A small plastic cable box stands on a flat aluminium cover, and dust and oil mist must stay out of the joint. Design the seal between them; one per actuator, 800 a year.

From the centre of the box: its rim is 50 long and 44 wide, with 3 mm corners and 2 mm walls. A rubber grommet, 22 wide, fills a gap in the middle of the rear wall. Four M2.5 screws pass through at 41 × 35.

The cover has an opening for wires, 29 wide, from 11 mm ahead of centre to 23 mm behind it. Two screw heads inside the box, 4.2 across, sit 13 mm behind centre and 13 mm to either side. They reach 0.13 mm below the rim and may not touch the cover.

NBR sheet resists oil and is cut with a simple steel-rule die, so the shape can follow the rim exactly at little tool cost.

One millimetre of thickness keeps the two inner screw heads almost 0.9 mm off the cover before the rubber is squeezed.

The window is 42 × 32 mm. That leaves a land 4 mm wide at the ends and 6 mm along the sides. At the rear the cover's opening runs under the land, and only the outer 2 mm is backed by metal; this is just where the box's 2 mm wall, and the grommet in its gap, press.

The window's corners have a 10 mm radius. With square corners the window would reach the screw holes. Rounded, they keep 3.4 mm of rubber beside each 3 mm hole, and still clear the inner screw heads by 0.6 mm.

The model, in CadQuery:

```python
"""Box gasket. Seals the cable box on the motor cover."""

import cadquery as cq

BOX_L = 50
BOX_W = 44
BOX_R = 3
BOX_SCREWS = (41, 35)
GASKET_T = 1
GASKET_WINDOW, GASKET_WINDOW_R, GASKET_HOLE = (42, 32), 10, 3

window = (
    cq.Workplane("XY")
    .rect(*GASKET_WINDOW)
    .extrude(GASKET_T)
    .edges("|Z")
    .fillet(GASKET_WINDOW_R)
)

gasket = (
    cq.Workplane("XY")
    .rect(BOX_L, BOX_W)
    .extrude(GASKET_T)
    .edges("|Z")
    .fillet(BOX_R)
    .cut(window)
    .faces(">Z")
    .workplane(origin=(0, 0, GASKET_T))
    .rarray(*BOX_SCREWS, 2, 2)
    .hole(GASKET_HOLE)
)

result = gasket
```
